This is the middle body of a robot welding torch, between its mounting adapter and the holder for its neck. Measure z forward from the wrist's front face, in mm, and angles round the axis.

Adapter, at z 23: 41 bore; M4 threads on a 55 circle at 0, 90, 180 and 270°; 4 mm dowel on it at 135°. Holder, at z 97: 65 flange, 45 spigot back to z 93; M5 screws on the 55 circle at 45, 135, 225 and 315°; 4 mm dowel at 245°.

An insulating bush seats at z 60, 44.9 across up to z 92.5, with a 28.6 skirt back to z 50 and a 5 mm dowel at radius 18, 90°. The cable's end, 25.2 across, comes up from behind.

The bush pushes rearward with up to 5.3 kN. A knock puts 88 N m on the rear face. Keep within 95 diameter. Spatter lands on it. Quantity: 600 yearly.

Everything this body meets is round and on one axis, so it is turned and bored from 6061 bar, drilled from both ends and clear anodised. It stays at 65 mm, flush with the holder's flange.

A 10 mm web at z 50 to 60 takes the bush's thrust. At the 37 mm bore behind it, 5.3 kN shears it with only 5300 / (π × 37 × 10) = 4.6 MPa. The web's 29 mm hole lets the skirt through. The 37 mm bore stays well clear of the cable's end.

The rear spigot, 40.96 mm, centres the body in the adapter. The four M4 screws sit at the bottom of 7.5 mm holes, with their heads at z 50, out of the spatter once the holder is on. Those holes leave 1.25 mm of wall on each side. M5 threads for the holder lie between them on the same circle. Tight holes grip the holder's and the bush's dowels; the adapter's dowel enters an easy one.

The model, in FreeCAD:

```python
"""Housing."""

import math
import FreeCAD as App
import Part
from FreeCAD import Vector

SLIP = 0.04
BREAK = 0.5
PITCH = {4: 0.7, 5: 0.8, 6: 1.0, 8: 1.25}
CLEAR = {4: 4.5, 5: 5.5}
M4_SINK_D = 7.5
DOWEL_D = 4
LARGE_DOWEL_D = 5
REAMED = 0.03
DOWEL_TIGHT = DOWEL_D - REAMED
DOWEL_EASY = DOWEL_D + REAMED
LARGE_TIGHT = LARGE_DOWEL_D - REAMED
PILOT_D = 45
PILOT_L = 2.5
HOUSING_REAR = 23
ADAPTER_BORE = 41
HOUSING_D, HOUSING_FRONT, BOLT_R = 65, 97, 27.5
HOUSING_BORE, WEB_REAR, WEB_FRONT, WEB_BORE = 37, 50, 60, 29
HOUSING_SCREWS = (0, 90, 180, 270)
HOUSING_SCREW_SEAT = 50
HOUSING_DOWEL, BUSH_DOWEL, BUSH_DOWEL_R = 135, 90, 18
HOLDER_SCREWS, HOLDER_SCREW_DEPTH, HOLDER_DOWEL = (45, 135, 225, 315), 11.5, 245


def C(size=BREAK):
    """A chamfer on a corner of a half section."""
    return size


def half_section(*corners):
    """The face to revolve: corners are (diameter, z), with C() where the edge is broken."""
    corner_points = [Vector(corner[0] / 2, 0, corner[1]) for corner in corners]
    points = []
    for i, corner in enumerate(corners):
        point = corner_points[i]
        if len(corner) == 3:
            before = corner_points[i - 1]
            after = corner_points[(i + 1) % len(corners)]
            for neighbour in (before, after):
                direction = (neighbour - point).normalize()
                points.append(point + direction * corner[2])
        else:
            points.append(point)
    return Part.Face(Part.makePolygon(points + points[:1]))


def revolved(section):
    return section.revolve(Vector(0, 0, 0), Vector(0, 0, 1), 360)


def polar(radius, angles, z=0):
    return [Vector(radius * math.cos(math.radians(a)), radius * math.sin(math.radians(a)), z) for a in angles]


def from_behind(hole):
    return hole.rotated(Vector(0, 0, 0), Vector(1, 0, 0), 180)


def drill_point(d):
    return d / 2 / math.tan(math.radians(59))


def tap_drill(d):
    return round(d - PITCH[d], 1)


def tap_drill_depth(d, depth):
    return depth + 3 * PITCH[d]


def drilled(d, depth):
    """A blind hole down from the origin, ending in the drill's point."""
    return revolved(half_section((0, 0), (d, 0), (d, -depth), (0, -depth - drill_point(d))))


def tapped(d, depth):
    """A blind coarse thread, with the tap drill running on below it."""
    core, deep = tap_drill(d), tap_drill_depth(d, depth)
    return revolved(half_section((0, 0), (d, 0), (d, -depth), (core, -depth), (core, -deep), (0, -deep - drill_point(core))))


def bored(d, depth):
    """A plain or flat-bottomed hole down from the origin."""
    return Part.makeCylinder(d / 2, depth, Vector(0, 0, -depth))


def cut_holes(body, hole, points):
    for point in points:
        body = body.cut(hole.translated(point))
    return body


DOWEL_DEPTH = 6  # of a dowel in the piece that it is pressed into

spigot, rear = ADAPTER_BORE - SLIP, HOUSING_REAR - PILOT_L
housing = revolved(half_section(
    (PILOT_D, HOUSING_FRONT, C()), (HOUSING_D, HOUSING_FRONT, C(0.3)), (HOUSING_D, HOUSING_REAR, C(0.3)), (spigot, HOUSING_REAR), (spigot, rear, C()),
    (HOUSING_BORE, rear), (HOUSING_BORE, WEB_REAR), (WEB_BORE, WEB_REAR), (WEB_BORE, WEB_FRONT, C()), (PILOT_D, WEB_FRONT)))

screws = polar(BOLT_R, HOUSING_SCREWS, HOUSING_FRONT)
housing = cut_holes(housing, bored(CLEAR[4], HOUSING_FRONT - HOUSING_REAR), screws)
housing = cut_holes(housing, bored(M4_SINK_D, HOUSING_FRONT - HOUSING_SCREW_SEAT), screws)
housing = cut_holes(housing, tapped(5, HOLDER_SCREW_DEPTH), polar(BOLT_R, HOLDER_SCREWS, HOUSING_FRONT))
housing = cut_holes(housing, drilled(DOWEL_TIGHT, DOWEL_DEPTH + 1), polar(BOLT_R, [HOLDER_DOWEL], HOUSING_FRONT))
housing = cut_holes(housing, drilled(LARGE_TIGHT, DOWEL_DEPTH + 1), polar(BUSH_DOWEL_R, [BUSH_DOWEL], WEB_FRONT))
housing = cut_holes(housing, from_behind(drilled(DOWEL_EASY, DOWEL_DEPTH)), polar(BOLT_R, [HOUSING_DOWEL], HOUSING_REAR))

result = housing
Part.show(result)
```
